At the front of each rubber track runs a plain wheel. It is built from two equal halves, set back to back on a steel hub; this is one half.

Interfaces, from the wheel's axis and its middle plane:
- Hub: 60 mm outside diameter. Its bearing seats are bored last.
- The track bends round the wheel at a radius of 75 mm.
- Two rows of rubber guide horns stand on the track, 40 mm apart. Both halves run between them and must not rub.
- The track can press on one wheel with up to 2,800 N.
- Wet grass, mud and grit; no sharp edge may meet the rubber.

Quantity: 1,200 a year.

The rubber wants a broad rim but the hub needs only a thin web, so each half is a shallow dish: a flat disc with its edge turned over. Spinning suits 1,200 a year, since it needs one former and no press tool, and soft DC01 flows round the corner without cracking.

The rim is 150 mm across and 18 mm deep. Two dishes back to back are 36 mm wide and leave 2 mm on each side between the horns. The corner has a 6 mm inside radius, 9 mm outside, which leaves a 9 mm cylindrical land for the rubber. The rim's free edge has to be deburred.

At 3 mm thick, the two webs together put 6 mm of steel under the track's pull. The centre hole is 60.2 mm, which slips over the hub and locates the dish for welding. Any pull from the weld is bored out of the bearing seats afterwards.

The model, in build123d:

```python
"""Idler dish."""

import math
from build123d import *

IDLER_R = 75
DISH_T, DISH_H, DISH_BEND, DISH_HOLE = 3, 18, 6, 60.2


def outline(*corners):
    """A face through corners (u, v) or (u, v, radius)."""
    if sum(a[0] * b[1] - a[1] * b[0] for a, b in zip(corners, corners[1:] + corners[:1])) < 0:
        corners = corners[::-1]
    points, runs, edges = [Vector(c[0], c[1]) for c in corners], [], []
    for k, (corner, p) in enumerate(zip(corners, points)):
        a, b = (points[k - 1] - p).normalized(), (points[(k + 1) % len(points)] - p).normalized()
        r, half = corner[2] if len(corner) > 2 else 0, math.radians(a.get_angle(b)) / 2
        back = r / math.tan(half)
        runs.append((p + a * back, p + (a + b).normalized() * (r / math.sin(half) - r), p + b * back) if r else (p,))
    for run, after in zip(runs, runs[1:] + runs[:1]):
        if len(run) == 3:
            edges.append(Edge.make_three_point_arc(*run))
        if (after[0] - run[-1]).length > 1e-6:
            edges.append(Edge.make_line(run[-1], after[0]))
    return Face(Wire(edges))


def turned(profile):
    """A solid of revolution about z, from its corners (diameter, z) or (diameter, z, radius)."""
    with BuildPart() as part:
        with BuildSketch(Plane.XZ):
            add(outline(*[(c[0] / 2, *c[1:]) for c in profile]))
        revolve(axis=Axis.Z)
    return part.part


r = IDLER_R

d, t = 2 * r, DISH_T

result = turned([(DISH_HOLE, 0), (d, 0, DISH_BEND + t), (d, DISH_H), (d - 2 * t, DISH_H), (d - 2 * t, t, DISH_BEND), (DISH_HOLE, t)])
```
